Six leads leave a motor through a notch in the rim of its cast end bell. This piece must keep the casting from chafing them and a tug from reaching their solder joints.

The notch is 10.4 mm wide at its floor and 7.7 mm deep, with 0.8 mm floor corners and sides that open by 2° each. Its open top is closed later by the flat face of the stator. The bell's wall is 1.7 to 1.8 mm thick there; behind it, 2.6 mm from the outer face, stands the coil insulator. Inside, the bell's floor lies 1.4 mm above the notch floor and meets the wall in a 0.6 mm radius; the notch cuts on through this floor, to 6.3 mm from the outer face.

The leads are 1.2 mm over their insulation and lie side by side at 1.4 mm pitch, with their centres 1.5 mm above the notch floor. They are already soldered inside and may carry a plug later, so they can't be threaded through closed holes. Outside, it may stand out 3 mm. The cabinet is at 40 °C and dusty; the motor runs hot. 20,000 a year.

Because the leads are soldered first, the grommet has one slot open at the side and slips over the whole row. The slot is 1.0 mm wide for 1.2 mm leads, so its jaws pinch them by 0.2 mm. Jaws alone would spring open, but the notch, with 0.05 mm of play a side, and the stator above hold them shut. No screw or glue is needed.

PA6 is tough enough for the jaws to flex over the row, and stands the motor's heat. It is moulded, parted on the shoulder of the flange.

The body fills the notch for 1.95 mm, a little more than the wall. Behind it a 0.65 mm flange, at least 0.5 mm wider than the notch on each side, stops the grommet from being pulled out, and the insulator stops it from being pushed in. A nose 2 mm long outside extends the jaws to 4.6 mm. The slot opens by 1° toward its end and still grips there.

The part in FreeCAD (millimetres):

```python
"""Grommet. Slips sideways over the row of leads; notch and stator keep its jaws shut on them. z = 0 is the bell's outer side, and y runs along the motor from the bell's end face; the notch floor is at y = 2.8."""

import FreeCAD as App
import Part
from FreeCAD import Vector
from math import radians, tan

BELL_L = 10.5
CORE_DRAFT = 2
CAST_RADIUS = 0.6
COIL_ROOM_Z = 4.2
NOTCH_W, NOTCH_Z = 10.4, 2.8
RIM_H = 4.8
BOARD_T = 0.8
LEAD_D = 1.2
LEAD_PITCH = 1.4
LEAD_COLOURS = ("black", "yellow", "green", "red", "white", "blue")  # A, tap, A', B, tap, B'
LEAD_Z = BELL_L - RIM_H - BOARD_T - LEAD_D / 2
GROMMET_WALL, GROMMET_FLANGE, GROMMET_EAR, LEAD_PINCH = 1.95, 0.65, 0.8, 0.2
NOSE_L, NOSE_W, NOSE_TOP = 2, 10.3, 8.2

UP = Vector(0, 0, 1)


def notch_body(depth, play=0, bottom=NOTCH_Z):
    """The lead notch of the rear bell, filled from z = 0 down to the depth."""
    half, lean = NOTCH_W / 2 - play, (BELL_L - bottom) * tan(radians(CORE_DRAFT))
    outline = Part.makePolygon([
        Vector(-half, bottom, 0),
        Vector(half, bottom, 0),
        Vector(half + lean, BELL_L, 0),
        Vector(-half - lean, BELL_L, 0),
        Vector(-half, bottom, 0),
    ])
    body = Part.Face(outline).extrude(Vector(0, 0, -depth))
    corners = [e for e in body.Edges
               if e.CenterOfMass.y < bottom + 0.01 and abs(e.CenterOfMass.x) > 1]
    return body.makeFillet(0.8, corners)


def rounded_rectangle(width, height, radius, y, z):
    """Wire at height z, centred on x = 0, with its low side at y."""
    x, top = width / 2, y + height
    cx, low, high = x - radius, y + radius, top - radius
    return Part.Wire([
        Part.makeLine(Vector(-cx, y, z), Vector(cx, y, z)),
        Part.makeCircle(radius, Vector(cx, low, z), UP, 270, 360),
        Part.makeLine(Vector(x, low, z), Vector(x, high, z)),
        Part.makeCircle(radius, Vector(cx, high, z), UP, 0, 90),
        Part.makeLine(Vector(cx, top, z), Vector(-cx, top, z)),
        Part.makeCircle(radius, Vector(-cx, high, z), UP, 90, 180),
        Part.makeLine(Vector(-x, high, z), Vector(-x, low, z)),
        Part.makeCircle(radius, Vector(-cx, low, z), UP, 180, 270),
    ])


def slot_outline(start, end, radius, z):
    """Wire at height z, round the leads from x = start to x = end."""
    return Part.Wire([
        Part.makeLine(Vector(start, LEAD_Z - radius, z), Vector(end, LEAD_Z - radius, z)),
        Part.makeCircle(radius, Vector(end, LEAD_Z, z), UP, -90, 90),
        Part.makeLine(Vector(end, LEAD_Z + radius, z), Vector(start, LEAD_Z + radius, z)),
        Part.makeCircle(radius, Vector(start, LEAD_Z, z), UP, 90, 270),
    ])


wall = GROMMET_WALL
body = notch_body(wall + GROMMET_FLANGE, 0.05)

ears = rounded_rectangle(NOTCH_W + 2 * GROMMET_EAR, BELL_L - COIL_ROOM_Z - CAST_RADIUS, 0.4,
                         COIL_ROOM_Z + CAST_RADIUS, -wall)
flange = Part.Face(ears).extrude(Vector(0, 0, -GROMMET_FLANGE))

inset = NOSE_L * tan(radians(CORE_DRAFT))
nose_h = NOSE_TOP - NOTCH_Z
nose = Part.makeLoft([
    rounded_rectangle(NOSE_W, nose_h, 1, NOTCH_Z, 0),
    rounded_rectangle(NOSE_W - 2 * inset, nose_h - 2 * inset, 1 - inset, NOTCH_Z + inset, NOSE_L),
], True, True)

grommet = body.multiFuse([flange, nose]).removeSplitter()

last = -(LEAD_PITCH * (len(LEAD_COLOURS) - 1) + LEAD_PINCH) / 2
slot_r = (LEAD_D - LEAD_PINCH) / 2
slot = slot_outline(last, NOTCH_W, slot_r, -wall)
slot_top = slot_outline(last, NOTCH_W, slot_r + (wall + NOSE_L) * tan(radians(1)), NOSE_L)
grommet = grommet.cut(Part.makeLoft([slot, slot_top], True, True))
grommet = grommet.cut(Part.Face(slot).extrude(Vector(0, 0, -GROMMET_FLANGE)))

result = grommet.removeSplitter()
Part.show(result)
```
